We need the sheet for a servo motor's stator core. The stacked core, 76 mm long, is also the motor's outer housing, in air and coolant spray. We bond the sheets to each other and paint the core's outside.

Inside it turns an eight-pole rotor of 90 mm diameter, at up to 2000 rpm (133 Hz), giving 0.74 mWb a pole. The core carries twelve coils, each side alone in its slot: 46 turns of two 0.75 mm wires, fed in through the slot's mouth.

A cast bracket closes each end. Its rim is an octagon, 141.4 mm across flats outside and 135 mm inside; keep the slots 3 mm or more inside that wall. Angles count from the middle of a flat. On a 140 mm circle, M5 tie bolts pass at 67.5, 157.5, 247.5 and 337.5 degrees, and 6 mm aligning pins at 22.5 and 202.5 degrees; these are slotted spring pins, which close to a 6 mm hole. Peak torque is 18 N m. We need about 3 million sheets a year.

Twelve coils with two sides each need 24 slots. At 133 Hz I choose 0.5 mm M400-50A, stamped in a progressive die; 152 sheets make up 76 mm.

The 91 mm bore leaves a 0.5 mm air gap. Teeth are 4 mm wide with parallel sides, so their flux density stays even along their length: 0.74 mWb over three teeth of 4 × 76 mm is 0.81 T on average, about 1.3 T at the crest. The slots end at radius 64, which is 3.5 mm inside the brackets' wall and leaves 6.7 mm of yoke at the flats. Their mouths are 2.4 mm wide, so the 0.75 mm wires go in a few at a time.

The outline follows the brackets' octagon, with 6 mm corner radii. Bolt holes of 5.5 mm and pin holes of 6 mm sit in the corners, behind teeth, where the yoke is widest. I punch four pin holes though only two are used: the sheet then matches itself after a quarter turn and can be stacked that way to even out the strip's thickness.

CAD program (build123d, mm):

```python
"""Stator lamination."""

from math import cos, radians, sin, tan
from build123d import *

BODY = 141.4  # across the flats of the core
BODY_CORNER = 6
CORNER_PCD = 140
TIE_ANGLES = (67.5, 157.5, 247.5, 337.5)
TIE_HOLE = 5.5
PIN_D = 6
SHEET = 0.5
STATOR_BORE, SLOTS, TOOTH = 91, 24, 4
SLOT_MOUTH, SLOT_FROM, SLOT_TO = 2.4, 47.5, 64  # the slots end 3.5 inside the brackets' walls


def polar(radius, angle):
    return radius * cos(radians(angle)), radius * sin(radians(angle))


def circle_of(pcd, angles, z=0):
    """Places on a bolt circle, each with its x pointing outward."""
    return [Location((*polar(pcd / 2, a), z), (0, 0, a)) for a in angles]


def slope(angle):
    return tan(radians(angle))


def outline(corners, plane=Plane.XY):
    """A sketch through corners (x, y) or (x, y, radius)."""
    with BuildSketch(plane) as sketch:
        Polygon(*[c[:2] for c in corners], align=None)
        for x, y, radius in (c for c in corners if len(c) > 2):
            fillet(sketch.vertices().sort_by_distance((x, y, 0))[0], radius)
    return sketch.sketch


def octagon(flats, radius=BODY_CORNER):
    return [(*polar(flats / 2 / cos(radians(22.5)), 22.5 + 45 * k), radius) for k in range(8)]


SLOT_PITCH = 360 / SLOTS
SLOT_CENTRE = (SLOT_TO + TOOTH / 2) / (1 + sin(radians(SLOT_PITCH / 2)))  # of a slot's round bottom
SLOT_CORNER = SLOT_TO - SLOT_CENTRE - 0.02


def slot_half(radius, inset=0.0):
    """Half the width of a slot between its parallel teeth."""
    return radius * slope(SLOT_PITCH / 2) - (TOOTH / 2 + inset) / cos(radians(SLOT_PITCH / 2))


def mirrored(upper):
    return [(x, -y, *rest) for x, y, *rest in upper] + upper[::-1]


SLOT = mirrored([(STATOR_BORE / 2 - 1, SLOT_MOUTH / 2), (STATOR_BORE / 2 + 1, SLOT_MOUTH / 2, 0.3), (SLOT_FROM, slot_half(SLOT_FROM), 0.3), (SLOT_TO, slot_half(SLOT_TO), SLOT_CORNER)])

with BuildPart() as sheet:
    with BuildSketch():
        add(outline(octagon(BODY)))
        Circle(STATOR_BORE / 2, mode=Mode.SUBTRACT)
        with PolarLocations(0, SLOTS):
            add(outline(SLOT), mode=Mode.SUBTRACT)
        with Locations(*circle_of(CORNER_PCD, TIE_ANGLES)):
            Circle(TIE_HOLE / 2, mode=Mode.SUBTRACT)
        with Locations(*circle_of(CORNER_PCD, [a + 45 for a in TIE_ANGLES])):
            Circle(PIN_D / 2, mode=Mode.SUBTRACT)
    extrude(amount=SHEET)

result = sheet.part
```
